In a pallet truck's body, a level deck closes each side bay and ties the frame plates together. The right one also carries the battery. Millimetres: x from the truck's centre line, y back from its face.

- Plates to join: a cheek at x 173, a bulkhead at y 372, and a front wall below at y 60 to 70, reaching x 326. A lug below, at x 220 to 230 and y 236 to 372, pushes up with as much as 7 kN.
- The side cover's inner face is at x 351. It cuts the front corner at 45 degrees, through (341, 60) and (351, 70).
- A lever at x 237.5 to 252.5 swings up behind. At full lift its edge passes y 375 at the deck's underside, rising rearward at 30 degrees. Keep 5 clear of that edge and 2 at the lever's sides.
- The battery weighs 22 kg. Two of its three retainers stand on the deck, and take M6 screws at (232, 120.5) and (326, 174).
- A charging cable, 10 thick in its sleeve, and cooling air pass near the front.
- 600 a year, for both sides.

One flat shape serves both bays, because the left deck is the right one turned over. It is laser-cut from 8 mm S355, with its M6 holes tapped in a jig, and is welded to the plates around it.

The outline runs from the cheek to x 351 and from the front wall to the bulkhead. A square front corner would run into the cover, so it is cut at 45 degrees from (326, 60) to (351, 85), about 10 mm clear.

At full lift a straight rear edge would stand only 3 × sin 30° = 1.5 mm from the lever. A notch 19 wide and 15 deep raises that to 9, with 2 mm at each side of the lever.

A 40 by 36 window near the front passes the cable and leaves room for air. Its 10 mm corners don't protect the sleeve from the sharp edges that the laser leaves at the deck's two faces, where the cable could chafe through to the steel. Both edges are therefore rounded to 1 mm, all round the window, before the deck is welded in.

The part in FreeCAD (millimetres):

```python
"""Bay deck."""

import math
import FreeCAD as App
import Part
from FreeCAD import Vector

COVER_T = 3
BODY_HALF = 365
RECESS_DEEP = 11
DOOR_X = BODY_HALF - RECESS_DEEP
BAY_X = DOOR_X - COVER_T
BULKHEAD_Y = 372
BULKHEAD_T = 12
BACK_Y = BULKHEAD_Y + BULKHEAD_T
WALL_Y = 60
WALL_HALF = 326
CHEEK_X = 163
CHEEK_T = 10
CHEEK_OUT = CHEEK_X + CHEEK_T
DECK_T = 8
FORK_W = 170
FORK_SPAN = 550  # 25 clear of each outer block of an EN 13698-1 pallet, 32.5 of its middle one
FORK_X = (FORK_SPAN - FORK_W) / 2
LEVER_T = 15
LEVER_IN = 47.5
LEVER_OUT = LEVER_IN + LEVER_T
GATE_PLAY = 2
DECK_NOTCH = 15
GATE_X = [FORK_X + x for x in (-LEVER_OUT - GATE_PLAY, GATE_PLAY - LEVER_IN, LEVER_IN - GATE_PLAY, LEVER_OUT + GATE_PLAY)]
BATTERY, BATTERY_AT, BATTERY_NICHE = (162, 226, 350), (263, 256), (41, -51, 240)  # the plugs stand in a niche at its front outer corner
RETAINER_HOLE = 22
RETAINER_AT = [(-31, -BATTERY[1] / 2 - 0.5, 0), (BATTERY_NICHE[0], -82, 90)]  # x, y, turn: the first guides the battery in, the second holds it


def sin(degrees):
    return math.sin(math.radians(degrees))


def cos(degrees):
    return math.cos(math.radians(degrees))


def window(u0, u1, v0, v1, radius):
    """A block through the deck with rounded upright edges."""
    block = Part.makeBox(u1 - u0, v1 - v0, DECK_T, Vector(u0, v0, 0))
    return block.makeFillet(radius, [e for e in block.Edges if e.BoundBox.ZLength > DECK_T / 2])


def circles(d, spots):
    return [Part.makeCylinder(d / 2, DECK_T, Vector(x, y, 0)) for x, y in spots]


corners = [(CHEEK_OUT, WALL_Y), (WALL_HALF, WALL_Y), (BAY_X, WALL_Y + 25), (BAY_X, BULKHEAD_Y), (CHEEK_OUT, BULKHEAD_Y)]
outline = Part.makePolygon([Vector(x, y, 0) for x, y in corners + corners[:1]])
deck = Part.Face(outline).extrude(Vector(0, 0, DECK_T))
deck = deck.cut(window(258, 298, 82, 118, 10))  # charging cable and cooling air
deck = deck.cut(window(*GATE_X[2:], BULKHEAD_Y - DECK_NOTCH, BACK_Y, 4))  # the lever that swings up behind
for hole in circles(6, [(BATTERY_AT[0] + x + RETAINER_HOLE * sin(turn), BATTERY_AT[1] + y - RETAINER_HOLE * cos(turn)) for x, y, turn in RETAINER_AT]):
    deck = deck.cut(hole)
rims = [
    e for e in deck.Edges
    if e.BoundBox.ZLength < 0.01 and 257 < e.CenterOfMass.x < 299 and 81 < e.CenterOfMass.y < 119
]
deck = deck.makeFillet(1, rims)  # the cable window's edges at both faces, so that they don't chafe the sleeve

result = deck
Part.show(result)
```
